A tool drive (150 a year) needs a spindle to carry 20 Nm up to 350 rpm (1,500 at most) from an axially fixed socket to a nose moving 25 mm, with 757 N of thrust either way and under 1° of total lost motion. Back from the front bearing's front face, two preloaded bearings (30 mm bore) sit at 0 to 13 and 94 to 107 mm, a spacer between; when withdrawn, the socket's spline (module 1.5, 15 teeth, 21.5 mm inside) lies at 136 to 158 and its floor at 186 mm. Ahead, a 37 mm lip seal against oil mist, fitted from the nose, runs at 2.7 to 6.7 mm; a removable sleeve (30 mm bore) starts at 18 mm, its M8 set screw presses at 27 mm, and a driver butts at 36 mm, with an 8×7×28 mm key across that joint, opposite the screw.

To carry torque from socket to nose, 42CrMo4 is turned, hobbed, nitrided where it slides or seals, and ground on its seats.

- **Spline:** 49 mm long, for 22 mm of socket, 25 mm of stroke and 2 mm over. Teeth thinned by 0.06 mm at 11.25 mm radius give 0.3 degrees of play.
- **Neck:** 18.5 mm, just under the 18.75 mm tooth roots, so the hob can run out. It is the weakest section: 16 × 20,000 / (π × 18.5³) = 16 MPa.
- **Bearing seats:** 30.01 mm, with a 29.6 mm waist between, so the front bearing, pushed on from the tail, is tight only over the two seats. An M30 × 1.5 thread and tab groove take the lock nut.
- **Collar:** 37 mm, backing the front bearing and running in the seal. Its last 4 mm taper to lead the lip on.
- **Nose:** 29.98 mm, so the sleeve slides off. A 1 mm deep spot keeps the set screw's marks below the seat.

CAD program (FreeCAD, mm):

```python
"""Spindle. Z runs from its tail end, at 0, toward the nose; the front bearing's front face is at z = 183."""

import FreeCAD as App
import Part
from FreeCAD import Vector
from math import acos, cos, degrees, pi, radians, sin, tan

EDGE = 0.5
SEAT_FIT = 0.01
SLIP_FIT = 0.02
BEARING_BORE = 30
BEARING_W = 13
ABUTMENT_D = 37
KEY_W = 8
KEY_H = 7
KEY_SUNK = 4
RELIEF_W = 2.5
RELIEF_DEPTH = 1.15
TAB_GROOVE_W = 6
TAB_GROOVE_DEPTH = 2.5
CENTRE_D = 3  # 60 degree centre holes
CENTRE_DEPTH = CENTRE_D * cos(pi / 6)
BODY_D = 115
INPUT_AT = 1
INPUT_GAP = 14
RIB_AT = INPUT_AT + BEARING_W
ROOM_AT = RIB_AT + INPUT_GAP + BEARING_W
QUILL_AT = ROOM_AT + 1
QUILL_L = 192
COVER_SPIGOT = 3
SPLINE = {"module": 1.5, "teeth": 15, "pressure_angle": 20, "backlash": 0.06}
SPLINE_ROOT_D, SPLINE_D = (SPLINE["module"] * (SPLINE["teeth"] + k) for k in (-2.5, 2))
SPLINE_L, NECK_D = 49, 18.5
SPINDLE_AT, THREAD_AT, THREAD_L, SPINDLE_TAB_L, WAIST_D = 48, 64, 12, 15, 29.6
JOURNAL_AT = THREAD_AT + THREAD_L  # the thread runs on under the tab washer, and its relief lies inside the bearing
COLLAR_D, COLLAR_AT, COLLAR_L = ABUTMENT_D, QUILL_AT + QUILL_L - COVER_SPIGOT - SPINDLE_AT, 18
SEAT_D, SEAT_AT, SEAT_L = 30, COLLAR_AT + COLLAR_L, 18
SPINDLE_L = SEAT_AT + SEAT_L
NOSE_KEY_L, SPOT_D, SPOT_DEPTH = 28, 10, 1  # one key for spindle, sleeve and driver
SET_SCREWS = (9, 27.5)


def rim(d, start, end, edge=EDGE):
    """A diameter with a chamfer at each end; a negative edge opens a bore."""
    return [(d - 2 * edge, start), (d, start + abs(edge)), (d, end - abs(edge)), (d - 2 * edge, end)]


JOURNAL_D = BEARING_BORE + SEAT_FIT
SPINDLE_TAIL = [(SPLINE_D - 4, 0), (SPLINE_D, 2), (SPLINE_D, THREAD_AT), (BEARING_BORE - 2, THREAD_AT), (BEARING_BORE, THREAD_AT + 1),
                (BEARING_BORE, JOURNAL_AT), (JOURNAL_D, JOURNAL_AT + RELIEF_W), (JOURNAL_D, COLLAR_AT), *rim(COLLAR_D, COLLAR_AT, SEAT_AT)[:2]]
SPINDLE_NOSE = [(COLLAR_D, SEAT_AT - 4), (COLLAR_D - 3, SEAT_AT), (SEAT_D - SLIP_FIT, SEAT_AT), *rim(SEAT_D - SLIP_FIT, SEAT_AT, SPINDLE_L)[2:]]
WAIST = rim(WAIST_D, JOURNAL_AT + BEARING_W + 1, COLLAR_AT - BEARING_W - 1, -EDGE)
SPINDLE_NECK = (NECK_D, SPLINE_L, THREAD_AT - SPLINE_L)
SPINDLE_RELIEF = (BEARING_BORE - 2 * RELIEF_DEPTH, JOURNAL_AT, RELIEF_W)


def turned(outside, bore):
    """The solid of revolution between an outside and a bore, with its seam on the -X side."""
    points = [Vector(-d / 2, 0, z) for d, z in outside + bore[::-1]]
    face = Part.Face(Part.makePolygon(points + points[:1]))
    return face.revolve(Vector(0, 0, 0), Vector(0, 0, 1), 360)


def outer_groove(d, z, width):
    return turned([(BODY_D, z), (BODY_D, z + width)], [(d, z), (d, z + width)])


def slot(length, width, r, z):
    """A slot along the axis on the -X side, centred at z, from r outward."""
    w = width / 2
    low, high = z - length / 2 + w, z + length / 2 - w
    a, b = Vector(-r, -w, low), Vector(-r, -w, high)
    c, d = Vector(-r, w, high), Vector(-r, w, low)
    outline = Part.Wire([
        Part.LineSegment(a, b).toShape(),
        Part.Arc(b, Vector(-r, 0, high + w), c).toShape(),
        Part.LineSegment(c, d).toShape(),
        Part.Arc(d, Vector(-r, 0, low - w), a).toShape(),
    ])
    return Part.Face(outline).extrude(Vector(-KEY_H, 0, 0))


def gap_angle(r, module, teeth, pressure_angle, backlash):
    """Half the angle of the gap between two involute teeth at radius r."""
    pressure = radians(pressure_angle)
    roll = acos(min(1, module * teeth / 2 * cos(pressure) / r))
    return degrees((pi / 2 + backlash / module) / teeth + tan(roll) - roll - tan(pressure) + pressure)


def polar(r, angle):
    return Vector(r * cos(radians(angle)), r * sin(radians(angle)), 0)


def flanked(inner, outer, angle):
    """A tooth or gap about the x axis, between two diameters; angle(r) places its flanks."""
    radii = [inner / 2 + (outer - inner) / 2 * k / 6 for k in range(7)]
    left, right = ([polar(r, way * angle(r)) for r in radii] for way in (1, -1))
    left_flank, right_flank = Part.BSplineCurve(), Part.BSplineCurve()
    left_flank.interpolate(left)
    right_flank.interpolate(right)
    return Part.Face(Part.Wire([
        left_flank.toShape(),
        Part.LineSegment(left[-1], right[-1]).toShape(),
        right_flank.toShape(),
        Part.Arc(right[0], Vector(inner / 2, 0, 0), left[0]).toShape(),
    ]))


part = turned(SPINDLE_TAIL + SPINDLE_NOSE, [(CENTRE_D, 0), (0, CENTRE_DEPTH), (0, SPINDLE_L - CENTRE_DEPTH), (CENTRE_D, SPINDLE_L)])
for groove in SPINDLE_NECK, SPINDLE_RELIEF:
    part = part.cut(outer_groove(*groove))
part = part.cut(turned([(COLLAR_D, WAIST[0][1]), (COLLAR_D, WAIST[-1][1])], WAIST)).removeSplitter()

gap = flanked(SPLINE_ROOT_D, SPLINE_D + 1, lambda r: gap_angle(r, **SPLINE)).extrude(Vector(0, 0, SPLINE_L))
pitch = 360 / SPLINE["teeth"]
part = part.cut([gap.rotated(Vector(0, 0, 0), Vector(0, 0, 1), (k + 0.5) * pitch) for k in range(SPLINE["teeth"])])

part = part.cut(slot(NOSE_KEY_L, KEY_W, SEAT_D / 2 - KEY_SUNK, SPINDLE_L))
part = part.cut(slot(2 * SPINDLE_TAB_L, TAB_GROOVE_W, BEARING_BORE / 2 - TAB_GROOVE_DEPTH, THREAD_AT))
part = part.cut(Part.makeCylinder(SPOT_D / 2, KEY_H, Vector(SEAT_D / 2 - SPOT_DEPTH, 0, SEAT_AT + SET_SCREWS[0]), Vector(1, 0, 0)))

result = part.removeSplitter()
Part.show(result)
```
